Two small servo motors in a robot's wrist each drive an endless toothed belt. Design the plate that holds a motor and lets it move 3 mm in all to tension the belt; both places are alike.

Take the motor's axis as centre. The wrist has a milled pocket, 84 × 51 mm and 7 deep, with corners of 5.5 mm radius, an opening of 50 × 46 in its floor and M4 threads at x = ±31.5, y = ±17. The motor hangs in the opening with its flange level with the pocket's floor. It has a pilot 30 mm across and 3 high, and M3 threads on a 46 mm circle at 45°. The pulley is 26.2 mm across its flanges; its hub begins 5.5 mm above the floor, and the belt 15 mm above it. At peak torque the belt pulls with at least 84 N, roughly along x. The space is covered and dry. 800 a year.

The plate lies on the pocket's floor and the motor hangs from its underside, so its thickness has two limits: it should swallow the 3 mm pilot, and the heads of its M4 screws must stay under the belt at 15. Four millimetres meets both, as the heads then end at 8. The pulley sets no limit, for it turns over the plate's central hole, which is wider.

It is 50 mm wide in a pocket of 51, which leaves 0.5 mm at each side. The slots leave only 0.25 mm at each side of a screw, so the screws, and not the pocket's walls, keep the plate square within half a degree while it slides. It is 78 long in 84, which leaves 3 mm at each end, and its corners are rounded to 5.5 mm to clear the pocket's. The four M4 slots measure 7.5 × 4.5 mm along x and give the 3 mm of travel. Once the belt is tight the screws clamp the plate, and friction holds it against the pull.

A 30.3 mm hole centres the motor by its pilot, and four 3.4 mm holes take its screws. Everything is a plain cut-out in flat S235, so the laser makes it in one pass. Zinc plating is thin and even, and lets the plate slide where paint would stick and creep under the screws.

The part in CadQuery (millimetres):

```python
"""Motor plate."""

import cadquery as cq

CLEARANCE = {3: 3.4, 4: 4.5}
WRIST_MOTOR = dict(pilot=30, pcd=46)
MOTOR_PLATE, MOTOR_PLATE_T, MOTOR_PLATE_SCREWS = (78, 50), 4, (63, 34)


def make_motor_plate():
    return (
        cq.Workplane("XY")
        .box(*MOTOR_PLATE, MOTOR_PLATE_T, centered=(True, True, False))
        .edges("|Z")
        .fillet(5.5)
        .faces(">Z")
        .workplane(origin=(0, 0, 0))
        .hole(WRIST_MOTOR["pilot"] + 0.3)
        .polarArray(WRIST_MOTOR["pcd"] / 2, 45, 360, 4)
        .hole(CLEARANCE[3])
        .rarray(*MOTOR_PLATE_SCREWS, 2, 2)
        .slot2D(CLEARANCE[4] + 3, CLEARANCE[4])  # they tension the belt
        .cutThruAll()
    )


result = make_motor_plate()
```
